Both stern planes of a small submarine sit on one cross shaft, which a horn turns 30° each way. It runs wet, in pool water.

Datum: the boat's centreline. On each side:
- a fin's plastic knuckle with a 5.6 mm bore, from 30 to 38 mm out, is the bearing;
- a plane's socket, also 5.6 mm, starts at 38.3 mm and is 16 mm deep; an M2 screw crosses it vertically at 50.3 mm.

To starboard, the horn's hub has a 6.4 mm bore, and its M3 set screw comes from aft at 26.3 mm. To port, a sleeve of 6.54 mm bore lies against the knuckle from 17 to 29.8 mm and keeps the shaft from sliding; an M2 screw holds it, fore and aft, at 22 mm.

Somebody will push or pull at a plane's tip by hand: 30 N, 102 mm out. The boat weighs 7.7 kg and is lifted by the slots in its sides. The shaft must not stay bent, and both planes must stand at the same angle as the horn. Yearly number: 2,000.

The bending load sizes this shaft. In the middle of the knuckle the moment is 30 x 68 = 2,040 N mm. A 5.5 mm stub, which leaves 0.1 mm of play in the bores, has 16.3 mm³ and sees 125 MPa. Stainless 303 yields near 240 MPa and turns cleanly. The whole boat's 75 N, hung from one plane's tip, would make 313 MPa and leave the stub bent, so the instructions must say to lift it by its slots. Chlorinated water can pit 303, so they must also ask for a rinse in fresh water and drying after use.

Between the knuckles I keep the full 6.35 mm of bright bar, which fits the hub and the sleeve and makes up for the flat and the screw hole there. Only the two stubs are turned. A 1.5 mm long cone leads from each up to the bar, so there is no sharp step where the moment is high.

A flat 0.5 mm deep takes the horn's set screw, and the planes' holes are drilled square to its direction, which sets planes and horn to one angle. Those holes lie 3.5 mm from the stub's ends, where the socket has taken over most of the moment. The shaft is 107.6 mm long and stops 0.5 mm short of each socket's bottom.

CAD program (FreeCAD, mm):

```python
"""Stern shaft. Along z from the middle of the boat; z points to starboard, x up and y aft. Each plane's screw crosses its stub near the end, deep in the socket; the sleeve's screw is tapped along y."""

import FreeCAD as App
import Part
from FreeCAD import Vector

SEAM = 0.2
STERN_KNUCKLE = (30, 38)
STERN_ROOT = 38.3
PLANE_BORE = 16
SHAFT_D = 4
ROD_EDGE = 0.4
BOW_SHAFT_D = 6.35
STERN_SHAFT_D, STERN_STUB_D, STERN_BORE = BOW_SHAFT_D, 5.5, 5.6  # each stub runs in a fin's knuckle and carries a plane
STUB_CONE = 1.5  # from a stub up to its bar
STERN_SOCKET = (STERN_BORE, 12)
FLAT_DEPTH, FLAT_L = 0.5, 4.8  # the flat under the horn's set screw
BOW_FLAT_R = BOW_SHAFT_D / 2 - FLAT_DEPTH
ARM_SCREW_Z = 3.5
HORN_X = SEAM - STERN_KNUCKLE[0]  # the stern horn's outer face
SLEEVE_SCREW_X = 22
SIDES = (1, -1)


def half_section(*corners):
    """An outline in (radius, z), to be revolved about z."""
    points = [Vector(r, 0, z) for r, z in corners]
    return Part.Face(Part.makePolygon(points + points[:1]))


def peg(d, start, end):
    """A round solid, d across, from start to end."""
    way = Vector(*end) - Vector(*start)
    return Part.makeCylinder(d / 2, way.Length, Vector(*start), way)


def flat(r, z, length=FLAT_L):
    """What is milled from the +y side of a shaft along z, for a set screw."""
    return Part.makeBox(2 * SHAFT_D, 1, length, Vector(-SHAFT_D, r, z - length / 2))


STERN_FLAT = -HORN_X - ARM_SCREW_Z


def shaft_end(root):
    return root + PLANE_BORE - 0.5


def cross_holes(*zs):
    """M2 holes along x through a shaft, at each z on both sides of its middle."""
    return [peg(2, (-SHAFT_D, 0, s * z), (SHAFT_D, 0, s * z)) for z in zs for s in SIDES]


STERN_END, STERN_SHOULDER = shaft_end(STERN_ROOT), STERN_KNUCKLE[0] - SEAM
STERN_STUB = ((STERN_STUB_D / 2 - ROD_EDGE, STERN_END), (STERN_STUB_D / 2, STERN_END - ROD_EDGE), (STERN_STUB_D / 2, STERN_SHOULDER), (STERN_SHAFT_D / 2, STERN_SHOULDER - STUB_CONE))

profile = half_section((0, STERN_END), *STERN_STUB, *((r, -z) for r, z in STERN_STUB[::-1]), (0, -STERN_END))
shaft = profile.revolve(Vector(0, 0, 0), Vector(0, 0, 1), 360)
shaft = shaft.cut([flat(BOW_FLAT_R, STERN_FLAT), *cross_holes(STERN_ROOT + STERN_SOCKET[1])])
shaft = shaft.cut(peg(2, (0, -STERN_SHAFT_D, -SLEEVE_SCREW_X), (0, STERN_SHAFT_D, -SLEEVE_SCREW_X)))

result = shaft
Part.show(result)
```
